In front of each of a robot's two ceiling lamps, the live leads leave the lamp holder and drop into the head; this part covers them, 40 a year. Measure from the middle of the lamp trough's front face, at the surface it stands on. The trough's end is a gable 54 mm wide and 35 mm high. The lead comes out 19 mm up and goes down 13 mm ahead, through a rubber bush with an 11 mm flange. Two screw heads, 5.5 mm across and 2.4 mm high, stand out of the face 18 mm either side at the same 19 mm height. The 3 mm shell below can be drilled for screws from inside. A round camera base of 35 mm radius is centred 52 mm ahead and 60 mm to one side. The lamps' ultraviolet light, of 254 nm, and disinfectant reach it.

Forty small wedges a year suit printing, and ASA stands daylight and weather better than ABS. The lamps' 254 nm is harsher than daylight and makes ASA chalky and brittle in time too, so look the cowl over at each change of tubes, and replace it if it has cracked. I print it on its flat underside.

The back copies the trough's gable, 54 by 35 mm, and stands 0.5 mm off it. From there the top slopes down to 8 mm at the front, 34 mm ahead, where the inner corner still clears the camera's base by about 2 mm.

The room for the lead is 12 mm wide and runs 19 mm forward, just enough for the bush's flange. Its roof is pitched at 45 degrees, so it prints without support. Two 7 mm pockets, 4 mm deep, swallow the holder's screw heads; without them the cowl would stand off the trough.

Two 2.7 mm pilot holes, 11 mm deep, take 3.5 mm tapping screws from inside the shell. A 13 mm screw bites 10 mm after the shell's wall, and nobody can open the cowl from outside.

CAD program (CadQuery, mm):

```python
"""Cowl. The black wedge before a head lamp; it shuts in the holder's leads."""

import cadquery as cq

PILOT = {2.9: 2.2, 3.5: 2.7}                               # for tapping screws
SEAM = 0.5
SIDES = (-1, 1)
G13_HOLDER = (28, 18)
TROUGH_W = 54
TROUGH_AXIS = 19
TROUGH_END_H = 35
COWL_L, COWL_SCREWS = 34, [(s * 18, -14) for s in SIDES]
COWL_WAY = 12


def holes(points, d, plane="XY", reach=12):
    """Holes through what lies within reach of the plane."""
    return cq.Workplane(plane).pushPoints(points).circle(d / 2).extrude(reach)


def end_outline(half, height):
    """The gable of a trough's end and of its cowl."""
    return [(-half, 0), (half, 0), (half, height * 0.66), (half * 0.3, height), (-half * 0.3, height), (-half, height * 0.66)]


def lead_way(eaves):
    """The room for a lead inside a cowl, with a roof that prints without support."""
    half = COWL_WAY / 2
    return [(-half, 0), (half, 0), (half, eaves), (0, eaves + half), (-half, eaves)]


half = TROUGH_W / 2
cowl = (
    cq.Workplane("XZ", origin=(0, -SEAM, 0))
    .polyline(end_outline(half, TROUGH_END_H)).close()
    .workplane(offset=3 - SEAM)
    .polyline(end_outline(half, TROUGH_END_H)).close()
    .workplane(offset=COWL_L - 3)
    .polyline(end_outline(half, 8)).close()
    .loft(ruled=True)
)
way = (
    cq.Workplane("XZ")
    .polyline(lead_way(TROUGH_AXIS + 2)).close()
    .workplane(offset=19)
    .polyline(lead_way(11)).close()
    .loft(ruled=True)
)

result = (
    cowl.cut(way)
    .cut(holes([(s * G13_HOLDER[1], TROUGH_AXIS) for s in SIDES], 7, "XZ", 4.5))
    .cut(holes(COWL_SCREWS, PILOT[3.5], reach=11))
)
```
